By hand, and with no more than 70 N, this lever locks a folding arm of a cargo drone; 1,200 are needed a year. From its pivot, a 6 mm pin in a fixed ear 14 mm wide, with x along the arm and y away from it, it carries a roller of 11 mm diameter and 14 mm width at (38, 0) that pulls up to 1,300 N along x, and it has to straddle a post 14 mm wide that rises to y = 6.5 between x = 15 and 23. It opens by 28 degrees and rests on the ear's flat top at y = 7.5 when shut, where a sprung hook 12 mm wide, with its barbed face at x = 79 and the barb 6.4 mm up, must hold it and be guarded from knocks; the arm's metal below reaches y = -13 as far as x = 127, and its tube y = -19 beyond.

The lever is a tension link with a handle, milled from 7075-T6, 26 mm wide. A 14.2 mm slot from below takes ear, post and roller, and leaves two cheeks of 5.9 mm. Each carries 650 N, which is 18 MPa under a 6 mm pin. The 3 mm web over the slot lies on the ear's top and stops the shut lever.

The handle reaches 170 mm, 4.5 times the roller's distance, to keep the hand force low. It bends down toward the tube so that it catches little, and its tip stays about 6 mm above the tube.

A window 19 mm wide surrounds the hook. The hook snaps over a ledge at y = 6, sunk below the lever's top, so a finger can reach it but a passing strap is unlikely to open it. A sharp lower edge on the ledge would come down at x = 78.5 on the hook's top, 0.1 mm short of the ramp that should push the hook back, and could stand on it. A chamfer of 0.5 mm round the window's lower rim therefore moves that edge out to x = 79.0, 0.4 mm past the start of the ramp, and its slope pushes the hook back.

CAD program (build123d, mm):

```python
"""Side lever."""

import math
from build123d import *

LEVER_AT = (-9, 44)
LEVER_W = 26
EAR_W = 14
LEVER_PIN_D = 6
LEVER_WEB, LEVER_TOP, LEVER_UNDER, LEVER_LEDGE = 7.5, 10.5, 4, 6  # over the pivot
SIDE_LEVER_TIP = (170, -8)
ROLLER_ARM = 38
CATCH_AT = 70
CATCH_W = 12
Z = Vector(0, 0, 1)
UP = (Align.CENTER, Align.CENTER, Align.MIN)


def round_off(radius, *points):
    """Rounds the corners of the sketch that lie nearest to the points."""
    fillet([min(vertices(), key=lambda v: math.dist((v.X, v.Y), p)) for p in points], radius)


def outline(*corners, mode=Mode.ADD):
    """A polygon in the sketch; a third number is that corner's radius."""
    points = [c[:2] for c in corners]
    if sum(a[0] * b[1] - a[1] * b[0] for a, b in zip(points, points[1:] + points[:1])) < 0:
        points.reverse()
    Polygon(*points, align=None, mode=mode)
    for radius in sorted({c[2] for c in corners if len(c) > 2}):
        round_off(radius, *[c[:2] for c in corners if c[2:] == (radius,)])


def rod(d, length, along, *points, mode=Mode.ADD):
    with Locations(*[Plane(p, z_dir=along).location for p in points]):
        Cylinder(d / 2, length, align=UP, mode=mode)


def drill(d, depth, along, *points):
    rod(d, depth, along, *points, mode=Mode.SUBTRACT)


def rounded_box(xs, ys, radius):
    with BuildSketch() as plan:
        with Locations((sum(xs) / 2, sum(ys) / 2)):
            RectangleRounded(abs(xs[1] - xs[0]), abs(ys[1] - ys[0]), radius)
    return plan.sketch


tip = SIDE_LEVER_TIP

ledge, under = CATCH_AT - LEVER_AT[0] + 0.1, LEVER_TOP - LEVER_UNDER
with BuildPart() as part:
    with BuildSketch():
        outline((-7, -7, 6.5), (ROLLER_ARM + 7, -7, 6), (ROLLER_ARM + 14, LEVER_UNDER, 5.5), (ledge + 11, LEVER_UNDER, 20), (tip[0], tip[1] - under + 1, 2), (*tip, 2), (ledge + 12, LEVER_TOP, 26), (-7, LEVER_TOP, 2))
    extrude(amount=LEVER_W / 2, both=True)
    for xs, wide, radius, ys in (((-20, ROLLER_ARM + 20), EAR_W + 0.2, 5.5, (-8, LEVER_WEB)), ((ledge - 14, ledge), CATCH_W + 7, 3, (0, 12)), ((ledge - 14, ledge + 7), CATCH_W + 7, 3, (LEVER_LEDGE, 12))):
        extrude(Plane.XZ.offset(-ys[0]) * rounded_box(xs, (-wide / 2, wide / 2), radius), amount=ys[0] - ys[1], mode=Mode.SUBTRACT)
    drill(LEVER_PIN_D, LEVER_W, -Z, (0, 0, LEVER_W / 2), (ROLLER_ARM, 0, LEVER_W / 2))
    chamfer(min(part.edges(), key=lambda e: (e @ 0.5 - Vector(ledge, LEVER_UNDER)).length), 0.5)  # runs round the window's lower rim; under the ledge it pushes the hook back

result = part.part
```
